Two upright plates hold the camera in the nose of a quadcopter, one each side; that makes 6,000 a year. In mm, x runs forward from the frame's centre and height counts from the floor.

The floor and roof, each 2 thick, are held 30 ± 0.05 apart by posts. They have slots 7.15 x 1.7 for this part: in the roof at x = 42 and 59, in the floor at x = 57. The slots' ends are relieved for square corners. Posts limit the part to between x = 33.5 and 65.5.

The camera turns on M2 side screws at x = 50.3, height 15, from level to 45 degrees up. Some cameras have a second M2 screw 9 from the pivot. The camera weighs about 15 g and must not rattle or droop. The part goes in by hand before the roof, and we'd like no extra fasteners.

Slots 1.7 mm wide suit 1.5 mm sheet, and carbon-epoxy is stiff at that thickness. The plate is routed, 28 mm long and 34 mm high over its tabs.

Three tabs, 7 mm long with chamfered corners, locate it and end flush with the outer faces of floor and roof. The shoulders between them are 30.08 mm apart, so closing the roof springs it over the plate and clamps it without fasteners. A long post and a short plate could use up that 0.08 mm, so the grip needs checking on first parts. Reliefs of 1 mm radius at the tabs' roots let the shoulders seat.

The pivot hole is 2.2 mm, close enough for an M2 head to bear all round. Two curved slots at 9 mm radius, each with 83 degrees of travel, take a second screw. One straight below the pivot locks only from about 5 degrees up. There is also an inner curved slot, a small spare hole and a notch in the front edge.

The part in FreeCAD (millimetres):

```python
"""Camera plate. Upright cheek, located by its tabs and clamped by its shoulders between the bottom and top plates.

Drawn lying flat: x runs forward from the frame's centre, y is the height above the floor's upper face, z the thickness.
"""

import math

import FreeCAD as App
import Part
from FreeCAD import Vector

PLATE_T = 2
LEAD_IN = 0.3
POST_L = 30
CAMERA_T = 1.5
CAMERA_REAR, CAMERA_FRONT = 36.5, 64.5
CAMERA_BACK, CAMERA_HEEL = [(37, 14, 20), (42, 6, 10), (48.5, 3, 3)], 49.5  # x, y, corner radius; where the foot begins
TAB_L = 7
TAB_RELIEF_R = 1  # room for the cutter at the tabs' roots
TOP_TABS_X = (42, 59)
BOTTOM_TAB_X = 57
CAGE_NIP = 0.04  # each shoulder stands so far past the standoffs' ends: top and bottom plate spring over it and clamp it
TAB_H = PLATE_T - CAGE_NIP  # flush with the plates' outer faces
PIVOT = (50.3, POST_L / 2)  # half way up the cage: a camera body of 26 x 26 x 14 tilts from 0 to 45 degrees clear of roof and floor
PIVOT_D = 2.2
TILT_SLOT_W = 2.5
TILT_SLOT_R, TILT_SLOTS, TILT_SLOT_ARC = 9, (148, 275), 83  # for the camera's M2 locking screws
INNER_SLOT_AT, INNER_SLOT_R, INNER_SLOT_ARC = (50.2, PIVOT[1] + 1.5), 5, (-50, 142)
SPARE_HOLE_AT, SPARE_HOLE_D = (47, PIVOT[1] + 4), 2
NOTCH_AT, NOTCH_W = (60.5, 24.7), 2.4


def lines(*points):
    """The edges of an open polyline through (x, y) points."""
    return Part.makePolygon([Vector(x, y, 0) for x, y in points]).Edges


def arc(x, y, r, start, end):
    """An arc about (x, y), counter-clockwise between two angles."""
    return Part.makeCircle(r, Vector(x, y, 0), Vector(0, 0, 1), start, end)


def sheet(edges):
    """The closed outline, as thick as the plate."""
    wire = Part.Wire(Part.sortEdges(edges)[0])
    return Part.Face(wire).extrude(Vector(0, 0, CAMERA_T))


def arc_slot(centre, r, start, sweep):
    """A round-ended slot along an arc."""
    x, y = centre
    end = start + sweep
    a, b = math.radians(start), math.radians(end)
    w = TILT_SLOT_W / 2
    return sheet([
        arc(x, y, r + w, start, end),
        arc(x + r * math.cos(b), y + r * math.sin(b), w, end, end + 180),
        arc(x, y, r - w, start, end),
        arc(x + r * math.cos(a), y + r * math.sin(a), w, start + 180, start + 360),
    ])


foot, head = -CAGE_NIP, POST_L + CAGE_NIP
reach = TAB_L / 2 + 2 * TAB_RELIEF_R  # from a tab's middle to the far side of its reliefs
ledge = head - TAB_RELIEF_R  # the outer reliefs run out through the edges
back_x, back_y, _ = CAMERA_BACK[0]
ledge_rear = CAMERA_REAR + (back_x - CAMERA_REAR) * TAB_RELIEF_R / (head - back_y)

outline = lines(
    (CAMERA_REAR + TAB_RELIEF_R, ledge),
    (ledge_rear, ledge),
    *[(x, y) for x, y, _ in CAMERA_BACK],
    (CAMERA_HEEL, foot),
    (BOTTOM_TAB_X - reach, foot),
)
outline += lines(
    (BOTTOM_TAB_X + reach, foot),
    (CAMERA_FRONT, foot),
    (CAMERA_FRONT, ledge),
    (CAMERA_FRONT - TAB_RELIEF_R, ledge),
)
outline += lines((TOP_TABS_X[0] + reach, head), (TOP_TABS_X[1] - reach, head))

# x, shoulder, way, angles of the rear and the front relief
tabs = [
    (TOP_TABS_X[0], head, 1, (270, 360), (180, 360)),
    (TOP_TABS_X[1], head, 1, (180, 360), (180, 270)),
    (BOTTOM_TAB_X, foot, -1, (0, 180), (0, 180)),
]
for x, shoulder, way, rear, front in tabs:
    half, tip = TAB_L / 2, shoulder + way * TAB_H
    outline += lines(
        (x - half, shoulder),
        (x - half, tip - way * LEAD_IN),
        (x - half + LEAD_IN, tip),
        (x + half - LEAD_IN, tip),
        (x + half, tip - way * LEAD_IN),
        (x + half, shoulder),
    )
    outline.append(arc(x - half - TAB_RELIEF_R, shoulder, TAB_RELIEF_R, *rear))
    outline.append(arc(x + half + TAB_RELIEF_R, shoulder, TAB_RELIEF_R, *front))

plate = sheet(outline)
for x, y, r in CAMERA_BACK:
    middle = Vector(x, y, CAMERA_T / 2)
    plate = plate.makeFillet(r, [e for e in plate.Edges if (e.CenterOfMass - middle).Length < 1e-3])

openings = [
    Part.makeCylinder(PIVOT_D / 2, CAMERA_T, Vector(*PIVOT, 0)),
    Part.makeCylinder(SPARE_HOLE_D / 2, CAMERA_T, Vector(*SPARE_HOLE_AT, 0)),
]
for start in TILT_SLOTS:
    openings.append(arc_slot(PIVOT, TILT_SLOT_R, start, TILT_SLOT_ARC))
openings.append(arc_slot(INNER_SLOT_AT, INNER_SLOT_R, *INNER_SLOT_ARC))

x, y = NOTCH_AT
notch = lines(
    (x, y - NOTCH_W / 2),
    (CAMERA_FRONT + NOTCH_W, y - NOTCH_W / 2),
    (CAMERA_FRONT + NOTCH_W, y + NOTCH_W / 2),
    (x, y + NOTCH_W / 2),
)
openings.append(sheet(notch + [arc(x, y, NOTCH_W / 2, 90, 270)]))

for opening in openings:
    plate = plate.cut(opening)

result = plate
Part.show(result)
```
